Needed: 80,000 outer wheel flanges a year for a small tracked robot, each of which keeps a rubber track on its toothed drum and is the visible side of an off-road-looking wheel. The drum's outer end is the datum; its rim is about 25 mm in radius and bevelled at that end, with a centring nose 7.1 mm across and 0.9 mm high, and a 1.5 mm web with three 4.2 mm holes on a 14.5 mm radius, 102.9°, 154.3° and 102.9° apart, through which 2 × 6 mm screws come from a seat 3 mm behind the datum, on an inner flange that lies against the web and has a recess 4.2 mm across and 0.4 mm deep round each screw. The next wheel's axle is 52 mm away, a soft hub cap with a 6.7 mm neck and a 7.3 mm barb 0.8 mm below its seat snaps into the middle over the axle's nut, and the track may push sideways with up to 3 N, indoors or on a wet terrace.

Two wheels 52 mm apart limit the radius to under 26 mm. I take 25.7, which leaves 0.6 mm between them and still stands about 0.7 mm above the drum to hold the track.

ABS moulds the fine detail well and is strong enough for 3 N. All the decoration is moulded in: nine lobes, seven spokes with a nut at the foot of each, and a ring of 21 studs. The lobes are hollow from behind, with walls of 1.3 to 2.2 mm, and the spokes and ring are cored too, to limit sink marks.

No screw shows outside. Three 3.9 mm bosses behind the spokes pass through the drum's web, and their blind pilots are 5.5 mm deep. A 7.3 mm bore centres on the drum's nose and narrows to a 6.7 mm lip, 0.8 mm thick, which the cap's barb catches. A notch beside it lets a blade lift the cap.

The part in build123d (millimetres):

```python
"""Wheel face. Outer flange: lobes, a studded trim ring, seven spokes, and seven nuts round the cap's seat."""

import functools
import math
from build123d import *

FLANGE_R, LOBE_R = 25.7, 25.5
LOBES = 9
LOBE_PHASE = -4
LOBE_ROOT_H, LOBE_TIP_H = 4.8, 4.2
VALLEY_IN_H, VALLEY_OUT_H, VALLEY_FLAT, VALLEY_SLOPE = 4.2, 1.2, 0.4, 0.58
RING_IN_R, RING_OUT_R, RING_H = 15.5, 18.2, 5.4
STUDS, STUD_R, STUD_WELL_D, STUD_D, STUD_DEPTH = 21, 16.8, 1.5, 0.8, 0.4
SPOKES, SPOKE_HALF_ANGLE, KNEE_R, KNEE_H = 7, 8.7, 12.2, 5.6
POCKET_R, POCKET_FLOOR = 7.1, 1.3
NUT_R, NUT_WELL_D, NUT_AF = 5.9, 2.7, 1.4
HUB_D, HUB_H, DISH_H = 8.8, 4.5, 3
CAP_FOOT = 0.5
CAP_LIP_D = 6.7
CAP_LIP_H = 0.8
WHEEL_WALL = 1.5
DRUM_BORE_R = 19.6
DRUM_NOSE_D = 7.1
WHEEL_SCREW_R, WHEEL_BOSS_D = 14.5, 4
WHEEL_SCREW_SPOKES = (1, 3, 6)
PILOT_D = 1.6
UP = (0, 0, 1)
DOWN = (0, 0, -1)


def tan(degrees):
    return math.tan(math.radians(degrees))


def polar(radius, degrees):
    return radius * math.cos(math.radians(degrees)), radius * math.sin(math.radians(degrees))


def pin(at, way, length, d, draft=0.6):
    """A round boss or core pin, d across at `at`, that narrows along `way` (it widens if the draft is negative)."""
    base = Plane(at, z_dir=way)
    return Solid.make_cone(d / 2, d / 2 - length * tan(draft), length, base) if draft else Solid.make_cylinder(d / 2, length, base)


def block(xs, ys, zs, draft=0):
    """A rib or pocket with these sides at its root zs[0], that narrows toward zs[1]."""
    root = Face.make_rect(abs(xs[1] - xs[0]), abs(ys[1] - ys[0]), Plane((sum(xs) / 2, sum(ys) / 2, zs[0]), (1, 0, 0), UP if zs[1] > zs[0] else DOWN))
    way = Vector(0, 0, zs[1] - zs[0])
    return Solid.extrude_taper(root, way, draft) if draft else Solid.extrude(root, way)


def ruled(*outlines):
    """The solid between polygons of as many corners each."""
    return Solid.make_loft([Wire.make_polygon(points) for points in outlines], ruled=True)


def pilot(at, way, depth):
    """Pilot hole of a 2 mm thread-forming screw, with its lead-in."""
    return pin(at, way, depth, PILOT_D, 0.5).fuse(pin(at, way, 0.25, PILOT_D + 0.4, 35))


def turned(profile):
    """The solid of revolution of these (radius, z) points."""
    return Solid.revolve(Face(Wire.make_polygon([(r, 0, z) for r, z in profile])), 360, Axis.Z)


def valleys(drop=0.0):
    """The V notches between a flange's lobes."""
    fall = (VALLEY_IN_H - VALLEY_OUT_H) / (FLANGE_R - RING_OUT_R)
    floor = lambda r: VALLEY_IN_H - drop - fall * (r - RING_OUT_R)
    section = lambda r, half: [(r, side * y, floor(r) + (y - VALLEY_FLAT / 2) * VALLEY_SLOPE) for side, y in ((-1, half), (-1, VALLEY_FLAT / 2), (1, VALLEY_FLAT / 2), (1, half))]
    notch = ruled(section(RING_OUT_R - 2, 5.5), section(FLANGE_R + 1, 9))
    return [notch.rotate(Axis.Z, LOBE_PHASE + (k + 0.5) * 360 / LOBES) for k in range(LOBES)]


@functools.cache
def lobed_ring():
    """The rim that guides the track, cored out under each lobe."""
    with BuildPart() as hollow:
        add(turned([(DRUM_BORE_R + 0.2, -1), (FLANGE_R - 1.3, -1), (FLANGE_R - 1.5, LOBE_TIP_H - WHEEL_WALL), (DRUM_BORE_R + 0.4, LOBE_ROOT_H - WHEEL_WALL - 0.1)]))
        add(valleys(1.9), mode=Mode.SUBTRACT)
    with BuildPart() as ring:
        add(turned([(RING_OUT_R - 0.1, 0), (FLANGE_R, 0), (LOBE_R, LOBE_TIP_H), (RING_OUT_R - 0.05, LOBE_ROOT_H)]))
        add(valleys(), mode=Mode.SUBTRACT)
        add(hollow.part, mode=Mode.SUBTRACT)
    return ring.part


def wheel_screws(spokes=WHEEL_SCREW_SPOKES):
    return [polar(WHEEL_SCREW_R, spoke * 360 / SPOKES) for spoke in spokes]


with BuildPart() as pockets:
    with BuildSketch(Plane.XY.offset(KNEE_H + 0.2)) as sector:
        half = 180 / SPOKES - SPOKE_HALF_ANGLE
        Polygon(polar(POCKET_R + 0.3, -half), polar(RING_OUT_R, -half), polar(RING_OUT_R, half), polar(POCKET_R + 0.3, half), align=None)
        fillet(sector.vertices().group_by(Axis.X)[0], 1.7)
    extrude(amount=-KNEE_H, taper=2)
    add(turned([(0, POCKET_FLOOR), (KNEE_R + 0.8, POCKET_FLOOR), (RING_IN_R - 0.1, RING_H - 1), (RING_IN_R, KNEE_H + 1), (0, KNEE_H + 1)]), mode=Mode.INTERSECT)
catch, bore = DISH_H - CAP_LIP_H, DRUM_NOSE_D / 2 + 0.1
with BuildPart() as face:
    add(turned([(CAP_LIP_D / 2, catch), (bore, catch), (bore, 0), (KNEE_R + 1.7, 0), (RING_IN_R + 0.7, 2.9), (RING_OUT_R - 0.4, 2.9), (RING_OUT_R - 0.2, 0), (RING_OUT_R + 0.1, 0), (RING_OUT_R, RING_H - 0.2), (RING_OUT_R - 0.2, RING_H),
                (RING_IN_R + 0.1, RING_H), (KNEE_R, KNEE_H), (POCKET_R, DISH_H + 0.5), (HUB_D / 2 + 0.1, DISH_H), (CAP_LIP_D / 2 + 0.2, DISH_H), (CAP_LIP_D / 2, DISH_H - 0.2)]))
    add(lobed_ring())
    add([pockets.part.rotate(Axis.Z, (k + 0.5) * 360 / SPOKES) for k in range(SPOKES)], mode=Mode.SUBTRACT)
    with BuildSketch(Plane.XY.offset(POCKET_FLOOR + 0.2)):
        with PolarLocations(NUT_R, SPOKES):
            Circle(NUT_WELL_D / 2)
    extrude(amount=HUB_H - POCKET_FLOOR, taper=-1, mode=Mode.SUBTRACT)
    add(block((HUB_D / 2 - CAP_FOOT, NUT_R), (-1, 1), (catch + 0.2, HUB_H), -1), mode=Mode.SUBTRACT)  # pry notch under the cap
    with BuildSketch(Plane.XY.offset(POCKET_FLOOR + 0.2)):
        with PolarLocations(NUT_R, SPOKES):
            RegularPolygon(NUT_AF / 2, 6, major_radius=False)
    extrude(amount=0.6)
    with BuildSketch(Plane.XY.offset(RING_H)):
        with PolarLocations(STUD_R, STUDS):
            Circle(STUD_WELL_D / 2)
            Circle(STUD_D / 2, mode=Mode.SUBTRACT)
    extrude(amount=-STUD_DEPTH, mode=Mode.SUBTRACT)
    add([pin((*polar(STUD_R, k * 360 / STUDS), RING_H), DOWN, STUD_DEPTH / 2, STUD_D / 2, 20) for k in range(STUDS)], mode=Mode.SUBTRACT)  # their sockets
    with BuildSketch():  # cores under the spokes
        with PolarLocations(0, SPOKES):
            Polygon((KNEE_R - 2, -0.5), (RING_IN_R + 0.6, -1), (RING_IN_R + 0.6, 1), (KNEE_R - 2, 0.5), align=None)
    extrude(amount=DISH_H + 0.3, taper=1, mode=Mode.SUBTRACT)
    for x, y in wheel_screws():  # bosses pass through the drum's web
        add(pin((x, y, -WHEEL_WALL - 0.3), UP, WHEEL_WALL + 3.9, WHEEL_BOSS_D - 0.1, -0.5))
        add(pilot((x, y, -WHEEL_WALL - 0.3), UP, 5.5), mode=Mode.SUBTRACT)

result = face.part
```
